- The hinge of a sprung wheel arm under an indoor delivery robot.
- Datum: the middle of the hinge, on its axis.
- The fixed fork has two legs, each 4 thick, with 10 mm reamed eyes; their outer faces lie at ±34.5.
- The arm turns on two bronze bushes of 10 mm bore, each 12 long over its flange; the flanges' outer faces lie at ±30.
- Motion: 7 degrees up and down, at every unevenness of the floor, for years.
- Load: up to 900 N across the axis at each bush, when a wheel hits a bump.
- It goes in from the wheel's side, and must come out again so that the drive unit can be removed.
- Near a mopped floor, with little grease. 240 a year.

Small, constant swings wear a soft pin, so this one is C45 steel, turned, induction-hardened to 54 HRC where it runs, and ground to 9.95 mm. That leaves 0.05 mm in the 10 mm bores. Bare C45 would rust near a mopped floor, so the pin is blackened after grinding and goes in oiled.

Strength is easy: 900 N acts 8.5 mm from the middle of the fork's leg, which makes 7.7 N m on 97 mm³, or 79 MPa.

A 14 × 3 mm head stops it on one side. On the other, a groove of 8 mm diameter takes a standard spring clip, so that the pin comes out without a press. The groove starts 70 mm from the head, against 69 mm over the fork, which leaves about 1 mm of end play. The hardened zone stops 2 mm short of the groove, so its corners stay tough. A 0.8 mm chamfer leads the tip through eyes and bushes.

The part in FreeCAD (millimetres):

```python
"""Pivot pin. Its axis is z; z = 0 is the face under its head, 34.5 from the middle of the hinge on the wheel's side, and the shank points to -z."""

import FreeCAD as App
import Part
from FreeCAD import Vector

PIVOT_D = 10
CLEVIS_T = 4
CLEVIS_GAP = 61


def turned(*profile):
    """The solid that a profile of diameters and heights gives about z."""
    points = [Vector(d / 2, 0, z) for d, z in profile]
    face = Part.Face(Part.makePolygon(points + points[:1]))
    return face.revolve(Vector(0, 0, 0), Vector(0, 0, 1), 360)


CLEVIS_HALF = CLEVIS_GAP / 2 + CLEVIS_T
PIN_D, PIN_GROOVE, PIN_LONG = PIVOT_D - 0.05, 2 * CLEVIS_HALF + 1, 2 * CLEVIS_HALF + 5
PIN_HEAD, PIN_GROOVE_SIZE = (14, 3), (8, 1.1)  # groove for a DIN 6799 clip, size 8

(head, high), (groove, wide) = PIN_HEAD, PIN_GROOVE_SIZE

result = turned((0, high), (head - 1, high), (head, high - 0.5), (head, 0), (PIN_D, 0), (PIN_D, -PIN_GROOVE), (groove, -PIN_GROOVE), (groove, -PIN_GROOVE - wide),
              (PIN_D, -PIN_GROOVE - wide), (PIN_D, 0.8 - PIN_LONG), (PIN_D - 1.6, -PIN_LONG), (0, -PIN_LONG))
Part.show(result)
```
